In a robot's pallet lift, a gearbox shaft has to swing a push rod to and fro with a throw of 24 mm, through 148 degrees, at up to 13 kN in the rod and 300 N m. Distances run along the shaft from the rod's middle plane. The shaft is 32 mm thick, begins at a shoulder at -13 mm and ends at 40 mm with an M12 thread; its key is 10 mm wide, 47 mm long and stands 3 mm proud. The rod carries a ball bearing of 100 mm bore and 20 mm width, centred on the plane. A support bearing, 45 mm bore and 16 mm wide, lies from 26 to 42 mm. Uprights stand 22 mm to either side, the second with a 69 mm opening. We build 300 lifts a year.

A separate crankpin would need a web beside the rod, and the uprights leave only 44 mm. An eccentric puts the pin around the shaft instead. Its 100.01 mm seat is offset 24 mm from the bore, which leaves 50 - 24 - 16 = 10 mm of steel on the thin side. A 108 mm collar stops the rod's bearing on the gearbox side.

The hub continues into the support bearing: 50 mm across up to 26 mm as a shoulder, then a 45.01 mm seat to 42 mm. Its far edge lies 24 + 25 = 49 mm from the eccentric's centre, inside the 50 mm seat radius, so the rod's bearing passes over it. The hub ends 2 mm beyond the shaft, and a washer under an M12 screw can clamp it.

The keyway lies on the thick side. At 300 N m the key presses with 300 / 0.016 = 18.8 kN on 47 x 3 mm, or 133 MPa, which suits 42CrMo4. The eccentric is turned; hub and bore are milled off centre in one set-up, so they run true to each other.

CAD program (CadQuery, mm):

```python
"""Crank. An eccentric, keyed on the lift gearbox's shaft; its hub runs in the pedestal's 6009 bearing."""

import cadquery as cq

RING_FIT = 0.01
LEAD_IN = 0.5
THROW = 24
CRANK_W = 26
BEARING_61920 = (100, 140, 20)
CRANK_COLLAR = 108
LIFT_SHAFT = 32
LIFT_KEY = (10, 19.3)  # DIN 6885
BEARING_6009, CRANK_SHOULDER = (45, 75, 16), 50
STAND_T = 20
PEDESTAL_X = 22
CRANK_END = PEDESTAL_X + STAND_T


def eccentric():
    """The crank as turned: the big end bearing's collar and seat."""
    seat, half, back = BEARING_61920[0] + RING_FIT, CRANK_W / 2, -BEARING_61920[2] / 2
    return (
        cq.Workplane("XY", origin=(THROW, 0, -half))
        .circle(CRANK_COLLAR / 2)
        .extrude(back + half)
        .faces("<Z").edges().chamfer(LEAD_IN)
        .faces(">Z").workplane(origin=(THROW, 0, 0))
        .circle(seat / 2)
        .extrude(half - back)
        .faces(">Z").edges().chamfer(LEAD_IN)
    )


seat, half = BEARING_6009[0] + RING_FIT, CRANK_W / 2

crank = (
    eccentric()
    .faces(">Z").workplane(origin=(0, 0, 0))
    .circle(CRANK_SHOULDER / 2)
    .extrude(CRANK_END - BEARING_6009[2] - half)
    .faces(">Z").workplane(origin=(0, 0, 0))
    .circle(seat / 2)
    .extrude(BEARING_6009[2])
    .faces(">Z").edges().chamfer(LEAD_IN)
    .faces(">Z").workplane(origin=(0, 0, 0))
    .cskHole(LIFT_SHAFT, LIFT_SHAFT + 2 * LEAD_IN, 90)
)

keyway = (
    cq.Workplane("XY", origin=(0, 0, -half))
    .box(LIFT_KEY[1], LIFT_KEY[0], CRANK_END + half, centered=(False, True, False))
)

result = crank.cut(keyway)
```
